Near each flank of a patrol robot, this part props the deck off the floor frame and ties the two together. The frame's top face and the deck's underside are 155 mm apart; on the part's axis an M6 screw comes up through the frame, reaching 10.8 mm above its face, and an M5 stud hangs 12 mm below the deck. A rubber-mounted shelf ends 12 mm from the axis. If the 200 N payload stands over one pillar when the robot takes a 3 g bump, it bears 600 N; the hull is dry inside, and 200 are needed a year.

This is a strut with a thread in each end, 155 mm long. I make it from hexagon aluminium bar, faced, drilled and tapped on the lathe, because the flats take a spanner while it is tightened on its stud.

At 13 mm across flats the corners reach 7.5 mm from the axis, so the swaying shelf keeps 4.5 mm. The foot is tapped M6 and the head M5, both 16 mm deep, so neither the screw nor the stud can bottom before the joint closes.

Strength is no issue: 600 N on the 118 mm² left round the M6 thread is 5 MPa. The size follows from the threads and the spanner.

The part in OpenSCAD (millimetres):

```openscad
// Side pillar.

$fn = 96;
eps = 0.01;

TUB_Z0 = 58;
TUB_WALL = 4;
FLOOR_Z = TUB_Z0 + TUB_WALL;
DECK_Z = 235;
DECK_T = 15;
DECK_Z0 = DECK_Z - DECK_T;
FRAME_T = 3;
FRAME_Z = FLOOR_Z + FRAME_T;
PILLAR_AF = 13;
PILLAR_TAP = 16;
PITCH = [[2, 0.4], [3, 0.5], [4, 0.7], [5, 0.8], [6, 1.0], [8, 1.25]];
SIDE_PILLAR_L = DECK_Z0 - FRAME_Z;

function pitch(d) = lookup(d, PITCH);

function tap_drill_depth(d, thread) = thread + 1.5 * pitch(d) + 0.1;

// What a 140 degree drill and a tap of thread d take out below z = 0.
module tapped(d, thread) {
    core = d - pitch(d);
    depth = tap_drill_depth(d, thread);
    rotate_extrude()
        polygon([
            [0, eps],
            [d / 2, eps],
            [d / 2, -thread],
            [core / 2, -thread],
            [core / 2, -depth],
            [0, -depth - core / 2 / tan(70)]
        ]);
}

difference() {
    cylinder(r = PILLAR_AF / 2 / cos(30), h = SIDE_PILLAR_L, $fn = 6);

    // foot
    rotate([180, 0, 0])
        tapped(6, PILLAR_TAP);

    // head
    translate([0, 0, SIDE_PILLAR_L])
        tapped(5, PILLAR_TAP);
}
```
